When a drone's rotor pulls, its carbon arm tube, 30 mm outside with a 1.5 mm wall, is pressed up by 750 N against a metal bridge only 14 mm wide. A sleeve is wanted on the tube there, to spread this force and take the wear of folding, as the tube drops out of the bridge and returns at each use. The bridge's saddle has a radius of 16.7 mm, and its top lies 16.5 mm above the tube's axis. The arm's foot ends 27 mm inboard of the bridge's middle; outboard the tube is free, and bends upward in flight. Make 600 a year, for use in spray.

Pressed directly by the bridge, the tube would see 750 / (30 × 14) = 1.8 MPa on its thin wall, and the edges would wear into the fibres. A sleeve 40 mm long brings the mean pressure down to 750 / (30 × 40) = 0.6 MPa.

Its outside is 33 mm, which meets the top of the saddle and leaves 0.2 mm at each side, so the arm swings up into it easily. The bore is 30.2 mm: 0.1 mm all round for glue, which fills the gap and keeps the aluminium off the carbon. That leaves a wall of 1.4 mm.

The bare tube bends most at the sleeve's outboard end. The bore has a 0.6 mm chamfer there, so that no edge cuts the fibres.

It is turned and bored from 6061-T6 tube, parted off and anodised, which gives a harder face toward the bridge.

The part in build123d (millimetres):

```python
"""Arm sleeve. z runs outboard along the tube's axis; z = 0 is the sleeve's inboard end, 25 mm inboard of the bridge's middle.
The bore's chamfer faces outboard, so that no edge cuts the tube where it bends."""

import math
from build123d import *

LEAD_IN = 0.6
ARM_SLEEVE = (33, 30.2, 40)


def outline(corners, radius=0):
    """A face through corners (x, y) or (x, y, radius)."""
    if sum(a[0] * b[1] - a[1] * b[0] for a, b in zip(corners, [*corners[1:], corners[0]])) < 0:
        corners = corners[::-1]
    points, edges, ends = [Vector(*c[:2]) for c in corners], [], []
    for k, p in enumerate(points):
        r = corners[k][2] if len(corners[k]) > 2 else radius
        a, b = (points[k - 1] - p).normalized(), (points[(k + 1) % len(points)] - p).normalized()
        half = math.acos(a.dot(b)) / 2
        ends.append((p + a * (r / math.tan(half)), p + (a + b).normalized() * (r / math.sin(half) - r), p + b * (r / math.tan(half))))
    for k, (start, middle, end) in enumerate(ends):
        if (start - ends[k - 1][2]).length > 1e-6:
            edges.append(Edge.make_line(ends[k - 1][2], start))
        if (end - start).length > 1e-6:
            edges.append(Edge.make_three_point_arc(start, middle, end))
    return Face(Wire(edges))


def lathe(profile):
    """Revolves a profile of (radius, z) about Z."""
    revolve(Plane.XZ * outline(profile), Axis.Z)


ARM_SLEEVE_BORE = [(ARM_SLEEVE[1] / 2 + LEAD_IN, ARM_SLEEVE[2]), (ARM_SLEEVE[1] / 2, ARM_SLEEVE[2] - LEAD_IN), (ARM_SLEEVE[1] / 2, 0)]

with BuildPart() as p:
    lathe([(ARM_SLEEVE[0] / 2, 0), (ARM_SLEEVE[0] / 2, ARM_SLEEVE[2]), *ARM_SLEEVE_BORE])

result = p.part
```
